The hand of a baby's toy robot is mostly a thing to chew, and a handle for dragging the robot about. It grips nothing, but it should read as an open robot claw.

Datum: the line through two pins in the wrist; x away from the arm.

- Wrist: a block 27 wide whose point reaches x 8.2. Its pocket runs from x −3.2 to +4.5 and is 15.9 wide and 4.45 high. The two pins, Ø2.75, cross it 3.4 to each side of the centre. From the pocket a slot of the same height leads out to the point, and will be fitted to the hand's outline.
- Room: up to x 70 and 70 wide, so that a hanging hand clears the boots.
- Loads: 90 N along x, or 70 N square to the hand's flat at x 30.
- Too big for the small-parts cylinder, Ø31.7.
- No sharp edges; saliva and washing-up water.
- 120,000 a year.

A flat plate suits gums and small fingers, and PP is tough, harmless and unmoved by saliva. I make a disc of Ø58, far too big for the cylinder, with a notch 9 wide and 12 deep that turns it into a claw.

Solid, 4.2 mm would be slow to cool. So only a 4 mm rim and the root keep that thickness, and the palm is a 2.2 mm web with sloping edges. The rim's edges are rounded by 1.6 mm.

The root is a tang 15.6 wide and 7.5 long with two holes of Ø3.0 for the pins. It fills the wrist's pocket and shares the pull between both pins.

The crosswise push is the hard case. Some 9 mm beyond the pins, just outside the wrist, it bends the hand with 70 N × 21 mm = 1.5 N m, and rim and web together see about 32 MPa. PP yields near 33, so this needs a test. The piece is symmetrical about its middle plane, where the mould parts.

CAD program (build123d, mm):

```python
"""Hand. Here x = 0 is the wrist's near face; the pins that the brief measures from lie at x = 17.4."""

from math import radians, tan
from build123d import *

CUT = Mode.SUBTRACT
SIDES = (-1, 1)
DRAFT = 0.6
TAIL_END = 14
HAND_X, HAND_R, HAND_T, HAND_WEB, HAND_RIM, HAND_NOTCH_W, HAND_NOTCH_L = 48, 29, 4.2, 2.2, 4, 9, 12
TANG_X, TANG_Y, TANG_W, TANG_L, TANG_PIN_D = 17.4, 3.4, 15.6, 7.5, 2.8


def grown(outline, by):
    """The outline moved outward, facing up."""
    wire = outline.face().outer_wire()
    face = Face(wire.offset_2d(by, Kind.INTERSECTION) if by else wire)
    return face if face.normal_at().Z > 0 else -face


def pad(width, height, x=0, y=0, r=0, turn=0):
    with BuildSketch() as outline:
        with Locations((x, y)):
            RectangleRounded(width, height, r, turn) if r else Rectangle(width, height, turn)
    return outline.sketch


def drafted(outline, tip, root, angle=DRAFT):
    """A prism that has this outline at z = tip and widens toward z = root."""
    ends = ((tip, 0), (root, abs(root - tip) * tan(radians(angle))))
    return Solid.make_loft([(Pos(0, 0, z) * grown(outline, by)).outer_wire() for z, by in ends], ruled=True)


def tang_outline(play=0):
    return pad(TANG_L + 2 * play, TANG_W + 2 * play, TAIL_END + 0.3 + TANG_L / 2, 0, 1.5 + play)


with BuildSketch() as outline:
    with Locations((HAND_X, 0)):
        Circle(HAND_R)
    with Locations((HAND_X + HAND_R, 0)):
        Rectangle(2 * HAND_NOTCH_L, HAND_NOTCH_W, mode=CUT)
    fillet(outline.vertices(), 2.4)
with BuildSketch() as palm:
    with Locations((HAND_X, 0)):
        Circle(HAND_R - HAND_RIM - 0.6)
    with Locations((HAND_X + HAND_R, 0)):
        RectangleRounded(2 * (HAND_NOTCH_L + HAND_RIM + 0.6), HAND_NOTCH_W + 2 * (HAND_RIM + 0.6), 6, mode=CUT)
    fillet(palm.vertices().group_by(Axis.X)[-1], 1.5)
with BuildPart() as part:
    extrude(outline.sketch, HAND_T / 2, both=True)
    fillet(part.edges().group_by(Axis.Z)[0] + part.edges().group_by(Axis.Z)[-1], 1.6)
    add([drafted(palm.sketch, s * HAND_WEB / 2, s * HAND_T / 2, 40) for s in SIDES], mode=CUT)
    with BuildSketch():  # tang
        add(tang_outline())
        with Locations(*[(TANG_X, s * TANG_Y) for s in SIDES]):
            Circle(TANG_PIN_D / 2 + 0.1, mode=CUT)
    extrude(amount=HAND_T / 2, both=True, taper=1)

result = part.part
```
